Five bass strings end here, each pulling 220 N toward the neck. Datum: underside, centre line, and the line where the scale ends; "behind" is toward the tail.

Strings lie 17 mm apart, the third on the centre line. Their 6 mm balls must be held at least 30 mm behind, 7 mm up. Each string has a saddle, centred 2.5 mm left of it, travelling from 10 mm behind to 2 mm in front. The saddle stands on two M2.5 screws, 6.1 mm either side of its centre, whose tips stand 3 mm up and need guiding. An M3 screw pulls it from behind, 5 mm left of the string, 12.4 mm up in the middle and 11 at the outer strings, and tilts slightly.

Only the maple within 38 mm of the centre line supports it. The strings pass about 16.5 mm up. Sweat, bare hands. 1,000 a year.

The part is a plate with a wall across its rear. I mill it from brass bar, which cuts cleanly and takes gold plate; the wall's holes are drilled in a jig. Brass makes it heavy, about 200 g.

It measures 94 × 52 mm. The plate is 4 mm thick, the wall 5 mm thick and 17 mm high, its rear face 32 mm behind the scale's end. The balls pull on it 3 mm above the plate, so its root sees only about 8 MPa.

Five 4 mm wood screws hold it, all within 26 mm of the centre line, so all in maple. Three stand at the rear, where the strings lift: 1,100 × 16.5/40/3 = 150 N each.

Grooves 3.2 mm wide and 1 mm deep guide the height screws and stop each saddle 0.5 mm past its travel. String holes are 4.2 mm, too small for a ball. The 4 mm holes for the M3 screws leave room to tilt.

The player's bare palm rests on the wall, where square milled edges would be sharp. Its top and front end edges are therefore rounded to 0.8 mm: the 4 mm rear corners leave 1 mm of flat at each end, which a larger round would use up. The plate's upper edges and both mouths of the string holes are broken by 0.3 mm; the mouths, then 4.8 mm wide, still hold a 6 mm ball. The other edges meet neither palm nor string and are only deburred, since the M3 screws' heads and springs bear on some and the grooves need their depth. All this is done before plating.

The part in CadQuery (millimetres):

```python
"""Bridge base."""

from math import sqrt
import cadquery as cq

BRIDGE_PITCH = 17
SADDLE_STRING_Y = 11.4
BOARD_R = 400
BRIDGE_Y, BASE_W, BASE_T, BASE_FROM, BASE_TO, BASE_CORNER, WALL_T, WALL_H = -5, 94, 4, -32, 20, 4, 5, 17
BASE_SCREWS = ((-25.5, -20), (0, -20), (25.5, -20), (-25.5, 12), (25.5, 12))
TRACK_W = 3.2
TRACK_DEPTH = 1
TRAVEL = (-10, 2)
BALL_H = 7
STRING_HOLE = 4.2
SCREW_HOLE = 4
GROOVE_D = 8
OFFSET = 2.5
LEG_X = 6.1
LEG_D = 2.5
WALL_ROUND = 0.8  # BASE_CORNER leaves 1 mm of flat at the wall's ends
EDGE_BREAK = 0.3  # edges that aren't drawn rounded or broken are only deburred


def sag(x, radius=BOARD_R):
    return radius - sqrt(radius**2 - x**2)


bridge_xs = [(2 - i) * BRIDGE_PITCH for i in range(5)]
saddle_ys = [SADDLE_STRING_Y - sag(x) - GROOVE_D / 2 for x in bridge_xs]


def countersink(body, places, d):
    """Clearance hole and seat for a wood screw of diameter d."""
    return body.pushPoints(places).cskHole(d + 0.3, 2 * (d + 0.1), 90)


def tracks():
    """Middle and length of the grooves in which the height screws stand; their ends stop the saddles just past their travel."""
    return [(-x - OFFSET + way * LEG_X, sum(TRAVEL) / 2) for x in bridge_xs for way in (-1, 1)], TRAVEL[1] - TRAVEL[0] + LEG_D + 1


def wall_holes(body):
    return (
        body.copyWorkplane(cq.Workplane("XZ", origin=(0, BASE_FROM, 0)))
        .pushPoints([(-x, BALL_H) for x in bridge_xs])
        .hole(STRING_HOLE, WALL_T + 1)
        .faces("|Y")
        .edges("%CIRCLE")  # both mouths of the string holes
        .chamfer(EDGE_BREAK)
        .pushPoints([(-x - 2 * OFFSET, y - BRIDGE_Y) for x, y in zip(bridge_xs, saddle_ys)])
        .hole(SCREW_HOLE, WALL_T + 1)
    )


places, length = tracks()
plate = (
    cq.Workplane("XY", origin=(0, (BASE_FROM + BASE_TO) / 2, 0))
    .rect(BASE_W, BASE_TO - BASE_FROM)
    .extrude(BASE_T)
    .edges("|Z")
    .fillet(BASE_CORNER)
)
wall = (
    cq.Workplane("XY", origin=(0, BASE_FROM + WALL_T / 2, BASE_T))
    .rect(BASE_W, WALL_T)
    .extrude(WALL_H - BASE_T)
    .edges("|Z and <Y")
    .fillet(BASE_CORNER)
    .edges(">Z or (|Z and >Y)")  # the player's palm rests on these
    .fillet(WALL_ROUND)
)
# The plate's upper edges are broken in front of the wall only
ahead = (
    cq.Workplane("XY", origin=(0, BASE_FROM + WALL_T, 0))
    .box(2 * BASE_W, BASE_W, BASE_T, centered=(True, False, False))
)
base = plate.intersect(ahead).faces(">Z").edges("not <Y").chamfer(EDGE_BREAK)
base = base.union(plate.cut(ahead)).union(wall)
base = (
    base.copyWorkplane(cq.Workplane("XY", origin=(0, 0, BASE_T)))
    .pushPoints(places)
    .slot2D(length, TRACK_W, 90)
    .cutBlind(-TRACK_DEPTH)
)
base = countersink(base, BASE_SCREWS, 4)
base = wall_holes(base)

result = base
```
